This is the filler neck for a portable pesticide tank. The tank is HDPE with a 2.5 mm wall, and it has a flat land with a 78 mm hole; take that land as z = 0. The neck must join it permanently and without a leak.

A screw cap closes the neck. Its thread is 104 mm across with a 4 mm pitch, and engages from z = 55 to 66. The cap's roof comes down to z = 76 and carries a flat rubber ring 2.5 mm thick, 86 mm inside and just under 100 mm outside, which should end up squeezed to 2 mm. The cap's skirt starts at z = 38.

Users pour from cans, so keep at least 65 mm clear all the way down. Hands turn the cap hard, with gloves on. 2,000 a year.

To weld to HDPE the neck has to be HDPE, and since it is round I spin-weld it. A spigot of 77.8 mm centres it in the tank's hole and is as long as the wall is thick. Round it an 88 mm foot gives a weld face about 5 mm wide.

Injection moulding gives the body. The thread zone is moulded slightly oversize and the thread is then turned, so the mould needs no threaded halves and the thread has no parting line.

Above the foot the neck flares out to a 94 mm bore, which makes a funnel. The narrowest place, inside the spigot, is still about 74 mm. The wall behind the finished thread is 2.5 mm, close to the rest, but it is moulded as a solid band about 5.5 mm thick, which takes about five times as long to cool. So the mould is gated at the band and the pressure held until it has set; turning takes off the gate's mark. At 2,000 a year the longer cycle is bearable. A void would lie at mid-wall, just where the thread's root is cut, so the first mouldings must be sawn through to look for voids. The rim ends at z = 74, which leaves the rubber ring its 2 mm.

CAD program (FreeCAD, mm):

```python
"""Filler neck, spin-welded on the tank. Here z = 0 is the lower edge of the cap's skirt, and the tank's land lies at z = -38"""

import math

import FreeCAD as App
import Part
from FreeCAD import Vector

TANK_WALL = 2.5
NECK_D, NECK_HEIGHT, NECK_PITCH, NECK_THREAD, NECK_BORE = 104, 36, 4, (17, 28), 94
LAND_Z, NECK_FOOT, MOUTH_D = -38, 88, 78  # where the neck meets the tank


def outline(corners):
    """A face through corners (x, y) or (x, y, radius)."""
    points = [Vector(c[0], c[1], 0) for c in corners]
    bends = []
    for i, c in enumerate(corners):
        p = points[i]
        if len(c) > 2:
            u = (points[i - 1] - p).normalize()
            v = (points[(i + 1) % len(points)] - p).normalize()
            half = u.getAngle(v) / 2
            setback = c[2] / math.tan(half)
            middle = p + (u + v).normalize() * (c[2] / math.sin(half) - c[2])
            bends.append((p + u * setback, middle, p + v * setback))
        else:
            bends.append((p,))
    edges = []
    for i, bend in enumerate(bends):
        edges.append(Part.LineSegment(bends[i - 1][-1], bend[0]).toShape())
        if len(bend) > 1:
            edges.append(Part.Arc(*bend).toShape())
    return Part.Face(Part.Wire(edges))


def half_section(points):
    """For a revolve: (radius, z) about Z, or (x, radius) about X."""
    return outline(points).rotated(Vector(0, 0, 0), Vector(1, 0, 0), 90)


NECK_ROOT = NECK_D / 2 - 0.66 * NECK_PITCH
turned = True

(low, high), bore, spigot = NECK_THREAD, NECK_BORE / 2, MOUTH_D / 2 - 0.1
crest = [(NECK_D / 2, low), (NECK_D / 2, high)] if turned else [(NECK_D / 2 + 0.45, low), (NECK_D / 2 + 0.25, high)]
profile = half_section([
    (spigot - 2, LAND_Z - TANK_WALL),
    (spigot - 0.1, LAND_Z - TANK_WALL),
    (spigot, LAND_Z),
    (NECK_FOOT / 2, LAND_Z),
    (NECK_ROOT - 0.6, LAND_Z + 15, 5),
    (NECK_ROOT, low),
    *crest,
    (NECK_ROOT, high),
    (NECK_ROOT - 0.15, NECK_HEIGHT),
    (bore, NECK_HEIGHT),
    (bore - 0.7, LAND_Z + 16, 3),
    (NECK_FOOT / 2 - 1.4, LAND_Z + 2.5),
    (spigot - 1.8, LAND_Z + 2.5),
])

result = profile.revolve(Vector(0, 0, 0), Vector(0, 0, 1), 360)
Part.show(result)
```
